- Ends the welded outer tube of a robot's forearm, one at each end, and bolts it to the next piece.
- Datum: the joint face, z = 0, with the tube behind it.
- Tube: 96 mm outside, 84 inside, its end at z = -36. It is welded on.
- Next piece: bore 110 mm, at least 5.5 deep; eight M6 threads on a circle of 123, with the screws put in from the tube's side.
- At the front end it also holds a ball bearing of 90 x 10 mm, kept in by a flat ring with ten M4 on a circle of 98.
- A shaft of 72 mm turns inside.
- A cap of 140 mm bore, with a lip seal of 145 mm bore in it, must slide over it.
- A 4 mm gauge pin enters its rim at 82 deg from +X, 6 mm behind the joint face; the eight M6 start at 22.5 deg.
- Torque 150 N m, bending 300 N m.
- 600 a year; both ends should be the same piece.

Both ends get the same flange; the rear one's bearing seat simply stays empty.

The rim is 138 mm across, which passes the cap with 1 mm all round and the seal with 3.5, and leaves 2.5 mm outside the screw heads. It is 12 mm thick. Eight M6 at about 9 kN grip 8 x 9,000 x 0.12 x 0.0615 = 530 N m by friction, well over the torque.

A spigot of 110 x 5 mm centres the joint. The bearing seat is bored into it, 9.5 mm deep, so the bearing stands 0.5 proud and the ring clamps it. Behind, the bore is 78 mm, 3 mm clear of the shaft.

The neck has the tube's diameter and carries the weld 24 mm behind the rim, out of the way of the screws. A short step inside the tube aligns it.

It is S355, which welds well, rough-turned from hollow bar. Joint face, seat and spigot are finished after welding, because heat would pull them out of line.

The part in CadQuery (millimetres):

```python
"""Tube flange."""

import math
import cadquery as cq

SLIP = 0.03
TIGHT = 0.02  # an N6 bore, under its nominal size; no bearing has more than one tight ring
LEAD_IN = 0.5
NIP = 0.5  # left open, so that screws or a hub clamp a bearing ring
PITCH = {3: 0.5, 4: 0.7, 5: 0.8, 6: 1, 8: 1.25, 10: 1.5, 12: 1.75, 16: 2}
CLEARANCE = {3: 3.4, 4: 4.5, 5: 5.5, 6: 6.6, 8: 9, 10: 11, 12: 13.5}
DRILL_POINT = 140

MIDDLE_BEARING_OUTSIDE, MIDDLE_BEARING_WIDE = 90, 10
ZERO_D, ZERO_DEEP = 4, 6
J4_ZERO_ANGLE = 278
TUBE_FLANGE_D, TUBE_FLANGE_THICK, TUBE_PILOT, TUBE_PILOT_LONG = 138, 12, 110, 5
TUBE_SCREW_D, TUBE_SCREW_CIRCLE, TUBE_SCREW_COUNT, TUBE_SCREW_FIRST = 6, 123, 8, 22.5
CLAMP_RING_WIDE = 3
CLAMP_SCREW_D, CLAMP_SCREW_LENGTH, CLAMP_SCREW_GRIP = 4, 8, CLAMP_RING_WIDE + NIP
CLAMP_SCREW_CIRCLE, CLAMP_SCREW_COUNT = 98, 10


def turn(profile):
    """Revolves corners (r, z) about Z."""
    return cq.Workplane("XZ").polyline(profile).close().revolve(360, (0, 0, 0), (0, 1, 0))


def thread_depths(d, length, grip):
    """Depth of the thread and of the drilled hole under the joint face."""
    thread = math.ceil(length - grip + 1.5 * PITCH[d])
    return thread, thread + 2 * PITCH[d]


def point_of(d):
    return d / 2 / math.tan(math.radians(DRILL_POINT / 2))


def tapped_hole(d, length, grip):
    """A blind tapped hole under a joint face."""
    (thread, deep), core = thread_depths(d, length, grip), d - PITCH[d]
    return turn([(0, 0.5), (d / 2, 0.5), (d / 2, -thread), (core / 2, -thread), (core / 2, -deep), (0, -deep - point_of(core))])


def blind_hole(d=ZERO_D, deep=ZERO_DEEP):
    """A drilled hole with its point; without sizes, a zero hole."""
    return turn([(0, 1), (d / 2, 1), (d / 2, -deep), (0, -deep - 0.3 * d)])


TUBE_D = 96
TUBE_WALL = 6
TUBE_NECK = 36
NECK_FILLET = 3
RIM_CHAMFER = 1
BORE_R = 39
SPIGOT_R = TUBE_D / 2 - TUBE_WALL - 0.15
FLANGE_SEAT, FLANGE_SEAT_DEEP = MIDDLE_BEARING_OUTSIDE - TIGHT, MIDDLE_BEARING_WIDE - NIP


def make_tube_flange():
    neck_r, rim_r = TUBE_D / 2, TUBE_FLANGE_D / 2
    pilot_r, seat_r = (TUBE_PILOT - SLIP) / 2, FLANGE_SEAT / 2
    end, back, seat_z = -TUBE_NECK - 5, -TUBE_FLANGE_THICK, TUBE_PILOT_LONG - FLANGE_SEAT_DEEP
    bend = NECK_FILLET * (1 - math.sqrt(0.5))

    flange = (
        cq.Workplane("XZ")
        .moveTo(BORE_R, end)
        .lineTo(SPIGOT_R - LEAD_IN, end)
        .lineTo(SPIGOT_R, end + LEAD_IN)
        .lineTo(SPIGOT_R, -TUBE_NECK)
        .lineTo(neck_r, -TUBE_NECK)
        .lineTo(neck_r, back - NECK_FILLET)
        .threePointArc((neck_r + bend, back - bend), (neck_r + NECK_FILLET, back))
        .lineTo(rim_r - RIM_CHAMFER, back)
        .lineTo(rim_r, back + RIM_CHAMFER)
        .lineTo(rim_r, -LEAD_IN)
        .lineTo(rim_r - LEAD_IN, 0)
        .lineTo(pilot_r, 0)
        .lineTo(pilot_r, TUBE_PILOT_LONG - LEAD_IN)
        .lineTo(pilot_r - LEAD_IN, TUBE_PILOT_LONG)
        .lineTo(seat_r + LEAD_IN, TUBE_PILOT_LONG)
        .lineTo(seat_r, TUBE_PILOT_LONG - LEAD_IN)
        .lineTo(seat_r, seat_z)
        .lineTo(BORE_R, seat_z)
        .close()
        .revolve(360, (0, 0, 0), (0, 1, 0))
    )

    clearance_holes = (
        cq.Workplane("XY", origin=(0, 0, back - 1))
        .polarArray(TUBE_SCREW_CIRCLE / 2, TUBE_SCREW_FIRST, 360, TUBE_SCREW_COUNT)
        .circle(CLEARANCE[TUBE_SCREW_D] / 2)
        .extrude(TUBE_FLANGE_THICK + 2)
    )
    flange = flange.cut(clearance_holes)

    tapped = tapped_hole(CLAMP_SCREW_D, CLAMP_SCREW_LENGTH, CLAMP_SCREW_GRIP).val()
    clamp_holes = (
        cq.Workplane("XY", origin=(0, 0, TUBE_PILOT_LONG))
        .polarArray(CLAMP_SCREW_CIRCLE / 2, 0, 360, CLAMP_SCREW_COUNT)
        .eachpoint(lambda loc: tapped.moved(loc), True)
    )
    flange = flange.cut(clamp_holes)

    a = math.radians(-J4_ZERO_ANGLE)
    tube_zero = cq.Plane(
        origin=(rim_r * math.cos(a), rim_r * math.sin(a), -TUBE_FLANGE_THICK / 2),
        xDir=(0, 0, 1),
        normal=(math.cos(a), math.sin(a), 0),
    )
    return flange.cut(cq.Workplane(obj=blind_hole().val().moved(tube_zero.location)))


result = make_tube_flange()
```
